Job: carry a laser left and right on an engraver. Datum: the beam's axis at the top of its heat sink; y points back.

The heat sink is 30 mm square with M2.5 threads 24 apart. A 30 mm fan sits 6 mm above on the same screws and blows down. Leads from the sink's top leave to the left.

Two 5 mm rods run along x at y 25 and 45, height 9, with bronze bushes 7 x 5 available. A 4 mm lead screw runs at y 35, height -9, in two 8 x 8 x 4 nuts with a spring between them, 6.5 across, 7 free and 4.5 fitted. Nuts and spring go in before the screw. Thrust peaks at 9 N, and the whole moving load is about 100 g.

End stops 116 apart must allow 84 mm of travel. They stand at the rods only, and leave y 29 to 41 free between them. A face at x -13.7 works a switch lever near y 40, height 10 to 14. A three-wire ribbon arrives on edge at x 24, y 0, height 21.4.

Behind y 18, stay below height 15 and in front of y 50. At the right-hand stop the screw's motor, 25 across, lies under the slide: its bracket begins at x 1.2, and its top is at height 3.5. At the left-hand stop the screw's end bearing, 6 across, begins at x -19.3.

Guide, nut housing and laser mount are one acetal moulding. Acetal slides well on a steel rod, and its rims can be heat-staked over the bushes.

Stops 116 mm apart and 84 mm of travel leave a guide 32 mm long. Its two bushes sit 25.8 mm apart on the front rod. The screw lies 10 mm behind and 18 mm below that rod, an offset of 20.6 mm, so friction takes 2 x 0.15 x 20.6 / 25.8 = 24 % of the thrust and the slide cannot jam. The rear rod runs in an eye 5.2 mm high and 6.2 mm wide, which forgives errors in rod spacing. The overhanging laser keeps the eye against the rod.

The nut pocket opens downward. One nut is captive between two walls, and the other has room for the spring at its free length.

The ring between sink and fan is 6 mm high, with a 26.4 mm window for the air and bosses only in the corners. A notch lets the leads out. A small wall works the switch, and two cheeks on an arm grip the ribbon.

The model, in build123d:

```python
"""Carriage. The X slide, and the ring between heat sink and fan; the origin is on the beam, under the ring."""

from math import cos, radians, sin, tan
from build123d import *

WALL = 2
RIB = 1.4
DRAFT = 0.5  # degrees, on the deep moulded faces
FIELD, FIELD_Y, BEAM_X = 80, -17, 8
OVERTRAVEL = (3, 1)
X_FIELD, Y_FIELD = ((middle - FIELD / 2, middle + FIELD / 2) for middle in (-BEAM_X, FIELD_Y))
X_STOPS, Y_STOPS = ((home - OVERTRAVEL[0], far + OVERTRAVEL[1]) for home, far in (X_FIELD, Y_FIELD))
BUSH_L = 5
BUSH_SEAT_D = 6.92
LIP_D, LIP_T = 5.9, 0.6  # heat-staked over each bush once it is pressed in
X_GUIDE_L = 32
GUIDE_R = 5
GUIDE_BORE = 6
EYE, EYE_SLOT = (4, 9.2, 9.5), (6.2, 5.2)
BRACKET_DROP = 10
PAD_H = 1
SCREW_H = WALL + PAD_H + BRACKET_DROP  # the screw's axis, above BRIDGE_Z
NUT_W, NUT_T, NUT_PLAY, NUT_SIDE_PLAY, POCKET_BORE = 8, 4, 0.2, 0.3, 4.8
NUT_SPRING_FREE = 7
MIDDLE_WALL = RIB + NUT_T + NUT_SPRING_FREE + NUT_PLAY  # along the pocket; the room before it takes the floating nut and the free spring
POCKET_L = MIDDLE_WALL + 2 * RIB + NUT_T + NUT_PLAY
BRIDGE_Y = 35
BRIDGE_Z = 112
X_ROD_Y, X_ROD_Z = 10, 31
X_POCKET, STRIKER_X = 0.7, -13.7  # on the carriage, from the beam: where the nut pocket begins, and the face that works the home switch
X_GUIDE_AT = -BEAM_X - sum(X_STOPS) / 2
WIRE = 1.1
GRIP_L, GRIP_T, GRIP_PINCH, GRIP_OVER = 4, 2, 0.12, 0.6  # cheeks that squeeze each ribbon so much, and reach so far above it
RIBBONS = (3, 2, 2, 2)  # wires for the laser, the X motor's two phases and X home; fine-stranded silicone ribbons that roll on edge
RIBBON_H = max(RIBBONS) * WIRE
X_LOOP_Z = 155.4
CARRIAGE_GRIP_X = 24
SINK_Z = 104
SINK_W = 30
SINK_H = 30
STACK_CLEAR = 2.9
EDGE = 0.3  # widens the nut pocket's mouth on every side
CARRIAGE_Z, RING_H, RING_WINDOW, RING_BOSS_D, WIRE_NOTCH = SINK_Z + SINK_H, 6, 26.4, 6.6, ((-2, 8), 4.2)
NECK_HALF, NECK_RIB_END, STRIKER_Y, STRIKER_H, GRIP_ARM_W = 13, 23.5, (BRIDGE_Y, BRIDGE_Y + 7), 7, 8
FAN_HOLES = 24
FAN_CORNERS = [(x * FAN_HOLES / 2, y * FAN_HOLES / 2) for x in (-1, 1) for y in (-1, 1)]
LEAN = tan(radians(DRAFT))
UP = (Align.CENTER, Align.CENTER, Align.MIN)
CUT = Mode.SUBTRACT


def rise(sketch, height, draft=DRAFT, mode=Mode.ADD):
    """A level sketch drawn up, or down if height is negative; it narrows by the draft as it goes."""
    extrude([face if face.normal_at().Z * height > 0 else -face for face in sketch.faces()], abs(height), taper=draft, mode=mode)


def rounds(points, z, d, height, draft=DRAFT, mode=Mode.ADD):
    """Round bosses or holes that are d across at level z."""
    turn = (0 if height > 0 else 180, 0, 0)
    with Locations([(x, y, z) for x, y in points]):
        if draft:
            Cone(d / 2, d / 2 - abs(height) * tan(radians(draft)), abs(height), rotation=turn, align=UP, mode=mode)
        else:
            Cylinder(d / 2, abs(height), rotation=turn, align=UP, mode=mode)


def block(xs, ys, z, height, draft=DRAFT, mode=Mode.ADD, r=0):
    """A rib, pad or pocket that spans xs and ys at level z."""
    with BuildSketch(Plane.XY.offset(z)) as outline:
        with Locations((sum(xs) / 2, sum(ys) / 2)):
            w, h = abs(xs[1] - xs[0]), abs(ys[1] - ys[0])
            RectangleRounded(w, h, r) if r else Rectangle(w, h)
    rise(outline.sketch, height, draft, mode)


def span(middle, width):
    return middle - width / 2, middle + width / 2


def along_x(x, y, z, up=1):
    return Plane((x, y, z), (0, up, 0), (1, 0, 0))


def grip(place, ribbons, z, seat, way=1):
    """Two round-ended cheeks on level z, for ribbons that run on edge along place's x; a web carries them at level seat."""
    gap = ribbons * (WIRE - GRIP_PINCH) - 2 * (abs(seat - z) + RIBBON_H / 2) * LEAN
    with BuildSketch(Plane.XY.offset(z)) as cheeks:
        with Locations(place), GridLocations(0, gap + GRIP_T, 1, 2):
            SlotOverall(GRIP_L, GRIP_T)
    rise(cheeks.sketch, seat - z + way * (RIBBON_H + GRIP_OVER))
    if seat != z:
        with BuildSketch(Plane.XY.offset(z)) as web:
            with Locations(place):
                Rectangle(max(RIB, GRIP_L - gap), gap + GRIP_T)
        rise(web.sketch, seat - z)


def guide_bores(master, second, z, length, at=0):
    """The two bush seats with their lips, and the slotted eye, of a slide that runs along x; z is the rods' level."""
    seat, bore, lip = BUSH_SEAT_D / 2, GUIDE_BORE / 2, length / 2 - LIP_T
    waist = bore - (lip - BUSH_L) * LEAN
    half = [(length / 2, 0), (length / 2, LIP_D / 2), (lip, LIP_D / 2), (lip, seat), (lip - BUSH_L, seat), (lip - BUSH_L, bore)]
    with BuildPart(mode=Mode.PRIVATE) as bores:
        with BuildSketch(Plane((at, master, z))):
            Polygon(*half, (0, waist), *[(-x, r) for x, r in reversed(half)], align=None)
        revolve(axis=Axis((at, master, z), (1, 0, 0)))
        with BuildSketch(along_x(at, second, z)):
            SlotOverall(*EYE_SLOT)
        extrude(amount=EYE[0] / 2, both=True)
    return bores.part


def guides(master, second, z, length, at=0):
    """On a plate whose far face lies GUIDE_R from the rods' level z: the tunnel for the master rod's bushes and the eye for the second rod."""
    a = radians(2)
    shoulder = (GUIDE_R * cos(a), GUIDE_R * sin(a))
    foot = shoulder[0] + (GUIDE_R - WALL + shoulder[1]) * tan(a)
    with BuildSketch(along_x(at, master, z)) as section:
        with BuildLine():
            Polyline(shoulder, (foot, WALL - GUIDE_R), (-foot, WALL - GUIDE_R), (-shoulder[0], shoulder[1]))
            ThreePointArc((-shoulder[0], shoulder[1]), (0, GUIDE_R), shoulder)
        make_face()
    extrude(section.sketch, length / 2, both=True)
    block(span(at, EYE[0]), span(second, EYE[1]), z - GUIDE_R + WALL, EYE[2] - WALL, 1)


def nut_pocket(start, way, y, plate, axis):
    """An open pocket that reaches from the plate past the screw's axis. From x = start on: a wall, the floating nut and its spring, a wall, the captive nut, a wall.
    Nuts and free spring drop in first, onto a rib that lines them up; the screw then runs through them, and is pushed 2.5 mm against the spring as it starts in the captive nut."""
    out = 1 if axis > plate else -1
    lip = axis + out * NUT_W / 2
    depth, u = lip - plate, lambda a, b: (start + way * a, start + way * b)
    room, thick = NUT_W + NUT_SIDE_PLAY, abs(depth) * LEAN
    block(u(0, POCKET_L), span(y, room + 2 * (RIB + thick)), plate, depth)
    for a, b in ((RIB, MIDDLE_WALL), (MIDDLE_WALL + RIB, POCKET_L - RIB)):
        block(u(a, b), span(y, room), lip, -depth, mode=CUT)
        block(u(a - EDGE, b + EDGE), span(y, room + 2 * EDGE), lip, -out * 3 * EDGE, 25, CUT)
    block(u(RIB / 2, POCKET_L - RIB / 2), span(y, RIB), plate, depth - out * room)
    with BuildSketch(along_x(start, y, axis)) as bore:
        Circle(POCKET_BORE / 2)
    extrude(bore.sketch, way * POCKET_L, mode=CUT)


CARRIAGE_GUIDE = (*span(BRIDGE_Y, 2 * X_ROD_Y), BRIDGE_Z + X_ROD_Z - CARRIAGE_Z, X_GUIDE_L, X_GUIDE_AT)
CARRIAGE_POCKET = (X_POCKET, -1, BRIDGE_Y, RING_H - WALL, BRIDGE_Z + SCREW_H - CARRIAGE_Z)

plate, (master, second) = RING_H - WALL, CARRIAGE_GUIDE[:2]
with BuildPart() as carriage:
    block(span(0, SINK_W), span(0, SINK_W), RING_H, -RING_H, r=1)
    block(span(0, 2 * NECK_HALF), (SINK_W / 2 - 1, master), RING_H, -WALL, 0)
    block(span(X_GUIDE_AT, X_GUIDE_L), (master - GUIDE_R - 0.2, second + EYE[1] / 2), RING_H, -WALL, 0)
    block((X_POCKET - POCKET_L, 0), span(BRIDGE_Y, NUT_W + 3.7), RING_H, -WALL, 0)
    for x in span(0, 2 * NECK_HALF - RIB):
        block(span(x, RIB), (SINK_W / 2 - 1, NECK_RIB_END), plate, 0.5 - plate)
    with BuildSketch() as window:
        Rectangle(RING_WINDOW, RING_WINDOW)
        with Locations(FAN_CORNERS):
            Circle(RING_BOSS_D / 2, mode=CUT)
    rise(window.sketch, RING_H, mode=CUT)
    rounds(FAN_CORNERS, 0, STACK_CLEAR, RING_H, 0, CUT)
    block((-SINK_W, 2 - RING_WINDOW / 2), WIRE_NOTCH[0], 0, WIRE_NOTCH[1], 3, CUT)
    guides(*CARRIAGE_GUIDE)
    block(span(X_GUIDE_AT, RIB), (master + GUIDE_R - 1, second - EYE[1] / 2 + 1), RING_H, 3.5)
    block((STRIKER_X, STRIKER_X + RIB), STRIKER_Y, RING_H, STRIKER_H)
    block((SINK_W / 2 - 1, CARRIAGE_GRIP_X + GRIP_L / 2 + 0.5), span(0, GRIP_ARM_W), RING_H, -WALL, 0)
    grip(Pos(CARRIAGE_GRIP_X, 0), 1, RING_H, X_LOOP_Z - RIBBON_H / 2 - CARRIAGE_Z)
    add(guide_bores(*CARRIAGE_GUIDE), mode=CUT)
    nut_pocket(*CARRIAGE_POCKET)

result = carriage.part
```
